Base of the back pack on a powered lifting suit. Datum: middle of its lower edge; x to the wearer's right, y up.
- Frame: M5 threads at (±106, 24) and (±106, 262), each up to 1 mm off.
- Two covers on gaskets. Each rim runs from x = 14 out to 202 at the foot, 197 at y = 150 and 126 at y = 320. M4 screws from behind: (±31, 34), (±172, 28), (±172, 150), (±88, 298), (±31, 290), (±30, 160).
- Strip between them: M4 at (0, 110), (0, 280).
- Battery sleeve: M4 at x = -127 and -41, y = 52 and 112.
- Circuit board on M3 standoffs: x = 42 and 122, y = 104 and 196.
- 16 mm cable sockets at (±150, 102); 12 mm switch at (180, 82).
- Load: a 0.7 kg battery, pushed in by hand.
- Rain; every 100 g counts.
- 150 a year.

This is the largest flat piece in the pack, so its thickness decides its mass. At 1 mm, about 113,000 mm² of aluminium weighs 0.30 kg; 2 mm would double that. The four frame screws support it, and the load is only the battery and small fittings, so 1 mm is enough. 5052-H32 resists rain.

It is laser cut and stays flat. Left as cut, its outline would have sharp edges, and a hand that changes the battery or lifts the suit could be cut on them. The outline therefore has a 0.3 mm chamfer on both faces; the holes for pressed-in nuts and standoffs stay as cut. The outline follows the covers' rims, so that their gaskets have metal under them all round. The lower corners have a radius of 35 mm and the upper ones 25 mm.

A 1 mm sheet can't hold a thread. The eighteen M4 places are therefore plain 5.4 mm holes for pressed-in nuts, and the board's four are 4.2 mm for pressed-in standoffs. The frame holes are 7 mm, which gives an M5 screw 1 mm each way. Sockets and switch have 0.2 mm of play.

The model, in build123d:

```python
"""Back plate."""

from build123d import *

LEFT, RIGHT = SIDES = (1, -1)
STAY_X = 106
SOCKET_D = 16
PACK_T = 1
PACK_FOOT = 202
PACK_WAIST = (197, 150)
PACK_HEAD = (126, 320)
EDGE_BREAK = 0.3  # chamfer on the cut outline, which a hand meets
COVER_SCREWS, SPINE_SCREWS = [(31, 34), (172, 28), (172, 150), (88, 298), (31, 290), (30, 160)], [(0, 110), (0, 280)]
STAY_SCREWS, STAY_HOLE = (24, 262), 7  # wide holes take up what the welded frame is off
BATTERY_AT = (-84, 72)
HOLDER_AT = 82
HOLDER_PITCH = (86, 60)
MAIN_AT = (82, 150)
MAIN_PITCH = (80, 92)
PACK_SOCKET = (150, 102)
POWER_AT, POWER_D = (180, 82), 12


def corners(centre, pitch):
    return [(centre[0] + i * pitch[0] / 2, centre[1] + j * pitch[1] / 2) for i in (-1, 1) for j in (-1, 1)]


def both(points):
    return [(side * x, y) for side in SIDES for x, y in points]


HOLDER_SCREWS, MAIN_SCREWS = corners((BATTERY_AT[0], HOLDER_AT), HOLDER_PITCH), corners(MAIN_AT, MAIN_PITCH)
PLATE_SCREWS = both([(STAY_X, y) for y in STAY_SCREWS])
PACK_SCREWS = both(COVER_SCREWS) + SPINE_SCREWS


def rounded(points):
    """The face inside corners (x, y, radius)."""
    with BuildSketch() as sketch:
        Polygon(*(p[:2] for p in points), align=None)
        for x, y, radius in (p for p in points if len(p) > 2):
            fillet(sketch.vertices().sort_by_distance((x, y, 0))[0], radius)
    return sketch.sketch


half = [(PACK_FOOT, 0, 35), (*PACK_WAIST, 150), (*PACK_HEAD, 25)]
with BuildPart() as part:
    with BuildSketch():
        add(rounded(half + [(-x, y, r) for x, y, r in half[::-1]]))
        for places, d in ((PLATE_SCREWS, STAY_HOLE), (PACK_SCREWS + HOLDER_SCREWS, 5.4), (MAIN_SCREWS, 4.2), (both([PACK_SOCKET]), SOCKET_D + 0.2), ([POWER_AT], POWER_D + 0.2)):
            with Locations(*places):
                Circle(d / 2, mode=Mode.SUBTRACT)
    extrude(amount=PACK_T)
    chamfer([edge for face in part.faces().filter_by(Axis.Z) for edge in face.outer_wire().edges()], EDGE_BREAK)  # the holes stay as cut

result = part.part
```
